A robot rolls along its track on wheels made of two thin discs on a hub. The hub turns on a fixed axle.

Requirements, measured from the wheel's middle plane:
- Two sealed 6205-2RS bearings (25 x 52 x 15), each from 22 to 37 mm out. Their outer rings turn with the wheel and must be held both ways along the axle.
- Both bearings, with a spacer between their inner rings, go in from one side.
- Fixed spacers, 32 mm in diameter, follow outside each bearing. The hub must not touch them.
- Two steel discs, 1.5 mm thick, bore 64.3 mm, from 38.5 to 40 mm out. They are welded on.
- Fixed parts begin 81 mm out on either side.
- Worst load: 2.5 kN radial, with 1.7 kN sideways at the tyre's radius of 155 mm.
- Mud and water; 400 a year.

Welding the discs would pull a finished bore out of round, so the hub is turned from thick S235 tube and its two seats are bored to size in one pass afterwards. That also keeps them in line.

It is 64 mm in diameter and 90 mm long, so that each disc has 5 mm of hub beyond it for its weld. The side load puts 1.7 x 155 / 59 = 4.5 kN on each bearing, about 5.7 kN with the wheel load, within the 6205's static 7.8 kN.

The bearings enter from one end. A shoulder with a 46 mm bore stops the first and clears the fixed spacer by 7 mm all round; a circlip in a 55 mm groove holds the second. The seats are 15 µm under 52 mm, since these rings turn under the load. Between them the bore opens to 53 mm over gentle ramps, so the first bearing needs force only through the two seats and the 5 mm land outside the groove, not along the whole bore.

CAD program (build123d, mm):

```python
"""Road hub. Its two seats are bored to size in one pass, after the discs are welded on."""

from build123d import *

ROAD_HUB_D = 64
ROAD_HUB_HALF = 45
HUB_RELIEF = (53, 7)
SPACER_L = 44
ROAD_BEARING = (25, 52, 15)
CLIP_GROOVE, CLIP_SLOT = 55, 2.15  # DIN 472 52 x 2
SEAT_TIGHT = 0.015


def turned(*outline):
    """A round piece about z from its half section, (radius, z) all the way round."""
    with BuildPart() as piece:
        with BuildSketch(Plane.XZ):
            Polygon(*outline, align=None)
        revolve(axis=Axis.Z)
    return piece.part


r, half, seat, bearing = ROAD_HUB_D / 2, ROAD_HUB_HALF, (ROAD_BEARING[1] - SEAT_TIGHT) / 2, SPACER_L / 2 + ROAD_BEARING[2]
shoulder, groove, relief, between = ROAD_BEARING[1] / 2 - 3, CLIP_GROOVE / 2, HUB_RELIEF[0] / 2, SPACER_L / 2

result = turned((shoulder, -half), (r - 1, -half), (r, 1 - half), (r, half - 1), (r - 1, half), (seat + 1, half), (seat, half - 1), (seat, bearing + CLIP_SLOT),
              (groove, bearing + CLIP_SLOT), (groove, bearing), (seat, bearing), (seat, between), (relief, between - HUB_RELIEF[1]),
              (relief, HUB_RELIEF[1] - between), (seat, -between), (seat, -bearing), (shoulder, -bearing))
```
